At the front of a guided pneumatic cylinder, the yoke ties the piston rod to two guide rods and carries the customer's tool: 10 kg at its face, with up to 0.9 kN along the stroke. Measured from its rear face and the piston rod's axis, all three rods end 2 mm inside it: a 10 mm rod with flats 8 mm apart and an M5 thread in the middle, and 12 mm rods with flats 10 mm apart and M6 threads at 29 mm to each side, which must be free to line up with their bushes before they are clamped. Tools need four M6 threads with 9 mm centring sleeves at ±15 mm across and ±10 mm in height, and nothing may stand proud of the front. The room is 95 × 40 mm and 22 mm deep; 4,000 are built a year.

C45 bright flat bar suits this plate: the tool threads survive repeated changes, and the surface bears the screws. An M6 at 8 N m pulls with about 6.7 kN on 44 mm² under its head, or 150 MPa. The plate is milled and drilled, then zinc plated.

The thickness of 12 mm adds up at the guide rods: 6.4 mm to sink the screw head, 3.6 mm of web and a 2 mm pocket. The pockets hold the rods by their flats while the screws are turned. They have 0.1 mm of play at the guide rods and 0.2 mm at the piston rod, so the rods can settle into line first.

At 81 × 34 mm the plate holds the rods and the tool pattern with margin. The M6 tool threads run right through, which makes tapping simple, and each has a 9 mm recess 2.1 mm deep for its sleeve.

The part in FreeCAD (millimetres):

```python
"""Yoke."""

import FreeCAD as App
import Part
from FreeCAD import Vector

EDGE_BREAK = 0.3
THREAD_SINK = 0.2  # countersink beyond a thread's crest
GUIDE_Y = 29
MOUNT_X, MOUNT_Y = (25, 45), 15
MOUNT_THREAD = 6
SLEEVE, SLEEVE_DEPTH = 9, 2.1  # H7 recess for a 9 mm centring sleeve
YOKE_T = 12
YOKE_W = 81
YOKE_H = 34
YOKE_CORNER_CHAMFER, YOKE_END_CHAMFER, YOKE_EDGE_CHAMFER = 1, 1.6, 0.4
ROD_SEAT_DEPTH, ROD_SEAT_R = 2, 2.5  # pockets that hold each rod by its flats while its screw is turned
GUIDE_FLOAT, ROD_FLOAT = 0.1, 0.2  # play in them, so that the rods line up with their bushes
GUIDE_SCREW = 6
ROD_SCREW = 5
SCREW_HOLE = {5: (5.5, 10, 5.4), 6: (6.6, 11, 6.4)}  # clearance hole, counterbore and its depth
TOOL_Z = (MOUNT_X[1] - MOUNT_X[0]) / 2  # the tool threads repeat the mounting pattern under the cylinder's body, where MOUNT_X runs along the stroke
GUIDE_D = 12
GUIDE_FLATS = 10
ROD_D = 10
ROD_FLATS = 8
TOOL_HOLES = [(y, z) for y in (-MOUNT_Y, MOUNT_Y) for z in (-TOOL_Z, TOOL_Z)]
GUIDE_SEAT, ROD_SEAT = (GUIDE_FLATS + GUIDE_FLOAT, GUIDE_D + GUIDE_FLOAT), (ROD_FLATS + ROD_FLOAT, ROD_D + ROD_FLOAT)
YOKE_RODS = [(-GUIDE_Y, GUIDE_SEAT, GUIDE_SCREW), (0, ROD_SEAT, ROD_SCREW), (GUIDE_Y, GUIDE_SEAT, GUIDE_SCREW)]  # y, seat, screw


def turned(*outline):
    """The solid that an outline of (radius, z) sweeps about Z."""
    points = [Vector(r, 0, z) for r, z in outline]
    profile = Part.Face(Part.makePolygon(points + points[:1]))
    return profile.revolve(Vector(0, 0, 0), Vector(0, 0, 1), 360)


def recess(d, depth, chamfer_by):
    """A flat-bottomed hole with a chamfered mouth, from z = 0 down."""
    return turned((0, 0), (d / 2 + chamfer_by, 0), (d / 2, -chamfer_by), (d / 2, -depth), (0, -depth))


def rounded_rectangle(width, height, radius, z):
    """A centred rectangular wire with rounded corners, at height z."""
    x, y = width / 2 - radius, height / 2 - radius
    corners = [(x, y, 0), (-x, y, 90), (-x, -y, 180), (x, -y, 270)]
    arcs = [Part.makeCircle(radius, Vector(cx, cy, z), Vector(0, 0, 1), a, a + 90) for cx, cy, a in corners]
    edges = []
    for arc, following in zip(arcs, arcs[1:] + arcs[:1]):
        start = arc.valueAt(arc.LastParameter)
        end = following.valueAt(following.FirstParameter)
        edges += [arc, Part.makeLine(start, end)]
    return Part.Wire(edges)


def rod_seat(width, height):
    """A pocket with a chamfered mouth for a rod's flatted end, from z = 0 down."""
    mouth = rounded_rectangle(width + 2 * EDGE_BREAK, height + 2 * EDGE_BREAK, ROD_SEAT_R + EDGE_BREAK, 0)
    neck = rounded_rectangle(width, height, ROD_SEAT_R, -EDGE_BREAK)
    pocket = Part.Face(neck).extrude(Vector(0, 0, EDGE_BREAK - ROD_SEAT_DEPTH))
    return pocket.fuse(Part.makeLoft([mouth, neck], True, True))


def chamfered_rectangle(width, height, by):
    """The corner points of a centred rectangle with chamfered corners."""
    x, y = width / 2, height / 2
    points = [(x, y - by), (x - by, y), (by - x, y), (-x, y - by),
              (-x, by - y), (by - x, -y), (x - by, -y), (x, by - y)]
    return points + points[:1]


def placed(shape, plane, y):
    """The shape moved onto a face of the yoke, at y."""
    return shape.transformed((plane * App.Placement(Vector(y[0], y[1], 0), App.Rotation())).toMatrix())


rear = App.Placement(Vector(0, 0, 0), App.Rotation(Vector(0, 1, 0), Vector(0, 0, -1), Vector(-1, 0, 0), "ZXY"))
front = App.Placement(Vector(YOKE_T, 0, 0), App.Rotation(Vector(0, 1, 0), Vector(0, 0, 1), Vector(1, 0, 0), "ZXY"))

face = Part.makePolygon([Vector(0, y, z) for y, z in chamfered_rectangle(YOKE_W, YOKE_H, YOKE_CORNER_CHAMFER)])
yoke = Part.Face(face).extrude(Vector(YOKE_T, 0, 0))

# the chamfers of both faces: at the ends, then along the long edges
ends = Part.makePolygon([Vector(YOKE_T / 2 + x, y, -YOKE_H) for x, y in chamfered_rectangle(YOKE_T, YOKE_W, YOKE_END_CHAMFER)])
yoke = yoke.common(Part.Face(ends).extrude(Vector(0, 0, 2 * YOKE_H)))
edges = Part.makePolygon([Vector(YOKE_T / 2 + x, -YOKE_W, z) for x, z in chamfered_rectangle(YOKE_T, YOKE_H, YOKE_EDGE_CHAMFER)])
yoke = yoke.common(Part.Face(edges).extrude(Vector(0, 2 * YOKE_W, 0)))

for y, seat, screw in YOKE_RODS:
    hole, counterbore, depth = SCREW_HOLE[screw]
    yoke = yoke.cut(placed(rod_seat(*seat), rear, (y, 0)))
    yoke = yoke.cut(Part.makeCylinder(hole / 2, YOKE_T, Vector(0, y, 0), Vector(1, 0, 0)))
    yoke = yoke.cut(placed(recess(counterbore, depth, EDGE_BREAK), front, (y, 0)))

sink = MOUNT_THREAD / 2 + THREAD_SINK
for y, z in TOOL_HOLES:
    yoke = yoke.cut(Part.makeCylinder(MOUNT_THREAD / 2, YOKE_T, Vector(0, y, z), Vector(1, 0, 0)))
    yoke = yoke.cut(placed(recess(SLEEVE, SLEEVE_DEPTH, EDGE_BREAK), front, (y, z)))
    yoke = yoke.cut(Part.makeCone(sink, 0, sink, Vector(0, y, z), Vector(1, 0, 0)))

result = yoke.removeSplitter()
Part.show(result)
```
